The boot of a magnetic chip conveyor has a window of 389 x 38.6 in each side, through which the tail axle's take-up is removed for service; this cover shuts one window, keeps oil in and up to 100 mm of standing coolant out, and holds the take-up's sliding block and spring seat in place sideways. Measured outward from the boot's wall, a flat steel frame of 441 x 66 round the window ends at 12 and may have blind holes only, a cork gasket on it ends at 13.6, the block's outer face runs at 12.85, and a shield's inner face lies at 19.6. Two M6 screws for that shield pass through the cover, 425 apart on the window's long centre line, which is 73 above the floor; 300 covers are needed a year.

This cover has to press a gasket evenly all round a long, narrow window. Coolant 46 deep over the window's lower edge pushes with less than 0.00045 MPa x 389 x 38.6 = 7 N, so sealing matters more than strength.

A flat plate of S235, laser cut and painted, does this without tooling. It takes the frame's outline of 441 x 66, which leaves 13.7 of sealing land above and below the window, and 9.7 at two notches, 10.6 long, that the frame has for the spring seat's ears. Sixteen 5.5 holes for M5 screws stand 57.5 apart in two rows, near the middle of that land, so that the squeeze is spread along the gasket.

The plate is 3 thick. With screw heads 2.75 high it fills 5.75 of the 6 under the shield. Its flat inner face keeps the take-up block in, with 0.75 to slide in. Two 7 holes at the ends pass the shield's M6 screws.

CAD program (CadQuery, mm):

```python
"""Pocket lid. Shuts the window, and keeps block and seat in it.
The origin is the middle of the inner face, which lies on the gasket, 13.6 out from the boot's wall and 73 above the floor; x runs along the window, z outward"""

import cadquery as cq

SIDES = -1, 1
CORNER = 2
BOLT_HOLE = 7
POCKET_L = 445
POCKET_SCREWS = POCKET_L - 20
POCKET_FRAME = (POCKET_L - 4, 66)
POCKET_LID_T = 3
FRAME_SCREW_HOLE = 5.5
FRAME_SCREWS = (57.5, 52.5, 8, 2)
POCKET_HOLES = [(way * POCKET_SCREWS / 2, 0) for way in SIDES]
t = POCKET_LID_T

sheet = (
    cq.Workplane("XY")
    .box(*POCKET_FRAME, t, centered=(True, True, False))
    .edges("|Z")
    .fillet(CORNER)
    .faces(">Z")
    .workplane(origin=(0, 0, 0))
    .rarray(*FRAME_SCREWS)
    .hole(FRAME_SCREW_HOLE)
    .faces(">Z")
    .workplane(origin=(0, 0, 0))
    .pushPoints(POCKET_HOLES)
    .hole(BOLT_HOLE)
)

result = sheet
```
